Between a polisher's spindle and its 300 mm plate sits this part, which centres the plate, turns it with up to 16 N m, and lets the user lift it off by hand each day. With heights from the spindle's top face, the spindle has a 24 mm pilot 7 mm high, an O-ring of 24 × 2 mm round it and four M6 threads on a 42 mm circle; the plate's underside lies at 12 mm, with a central recess of 64 mm, 9 mm deep, and three 8.2 mm holes on a 140 mm circle; below, the basin's collar, 158 mm across, rises to −12 mm from a floor at −24 mm, and splashes must not get in over it. Run-out at the plate's rim must stay below 10 µm, the slurry is silica at pH 10, and 120 are needed a year.

The plate comes off daily and must return within 10 µm, so its seat is wide: at 178 mm across, an error at its edge grows only 150 / 89 = 1.7 times at the plate's rim. The disc itself stands on the spindle's face, which is only 55 mm across, and there an error at the edge grows 150 / 27.5 = 5.5 times. So seat and boss are ground in one holding with the disc screwed to its own spindle, turning in its own bearings, and both are marked so that they go together again the same way. The disc is turned from 304 stainless, which withstands the slurry.

A boss of 63.8 mm, 8 mm high with a 2 mm lead-in, enters the plate's recess first. Three 8 mm pins stand only 4 mm high, so the plate is already centred when it is turned to find them. At 70 mm radius they share 16 / 0.07 = 229 N. A 4 mm hole under each pin lets it be driven out.

The boss also gives depth for the four M6 heads, which lie 0.5 mm below its top. At the rim a skirt 4 mm thick hangs to 18 mm below the spindle's face. It overlaps the basin's collar by 6 mm and keeps splashes out.

The part in FreeCAD (millimetres):

```python
"""Drive disc. Heights are over the bench: the spindle's top face lies at z = 246."""

import FreeCAD as App
import Part
from FreeCAD import Vector

PUNCH_HOLE = 4  # each pin stands on a step, and is driven out through this
DISC_LOW = 246
PILOT_D = 24
PILOT_H = 7
DISC_BOLT_R = 21
DISC_BOLT_HEAD = 11
DISC_BOLT_SUNK = 6.5
DISC_SEAL = (24, 2)
PLATE_LOW = 258
DISC_D, DISC_BOSS_D, DISC_BOSS_PLAY, DISC_BOSS_H, DISC_LEAD_IN, SKIRT_T, SKIRT_LOW = 180, 64, 0.2, 8, 2, 4, 228
DRIVE_PIN_R = 70
DRIVE_PIN_SEAT = (7.99, 10)
CLEAR = {3: 3.4, 4: 4.5, 5: 5.5, 6: 6.6, 8: 9}


def section(*points):
    """Half section of a round piece: (radius, height)."""
    corners = [Vector(radius, 0, z) for radius, z in points]
    return Part.Face(Part.makePolygon(corners + corners[:1]))


def counterbores(circle_r, count, start, z, hole_r, head_r, depth):
    """Stepped holes on a circle, sunk from height z and open below the disc."""
    tools = []
    for i in range(count):
        turn = App.Rotation(Vector(0, 0, 1), start + i * 360 / count)
        centre = turn.multVec(Vector(circle_r, 0, 0))
        low = DISC_LOW - 1
        tools.append(Part.makeCylinder(hole_r, z - low, centre + Vector(0, 0, low)))
        tools.append(Part.makeCylinder(head_r, depth, centre + Vector(0, 0, z - depth)))
    return tools


r, boss, pilot, top = DISC_D / 2, (DISC_BOSS_D - DISC_BOSS_PLAY) / 2, PILOT_D / 2, PLATE_LOW + DISC_BOSS_H
seal_r, seal_top = DISC_SEAL[0] / 2 + 1.35 * DISC_SEAL[1], DISC_LOW + 0.8 * DISC_SEAL[1]
disc = section((0, DISC_LOW + PILOT_H + 0.5), (pilot, DISC_LOW + PILOT_H + 0.5), (pilot, seal_top), (seal_r, seal_top), (seal_r, DISC_LOW),
               (r - SKIRT_T, DISC_LOW), (r - SKIRT_T, SKIRT_LOW), (r, SKIRT_LOW), (r, PLATE_LOW - 1), (r - 1, PLATE_LOW),
               (boss, PLATE_LOW), (boss, top - DISC_LEAD_IN), (boss - DISC_LEAD_IN, top), (0, top))
disc = disc.revolve(Vector(0, 0, 0), Vector(0, 0, 1), 360)

bolts = counterbores(DISC_BOLT_R, 4, 45, top, CLEAR[6] / 2, DISC_BOLT_HEAD / 2, DISC_BOLT_SUNK)
pins = counterbores(DRIVE_PIN_R, 3, 0, PLATE_LOW, PUNCH_HOLE / 2, DRIVE_PIN_SEAT[0] / 2, DRIVE_PIN_SEAT[1])
for tool in bolts + pins:
    disc = disc.cut(tool)

result = disc.removeSplitter()
Part.show(result)
```
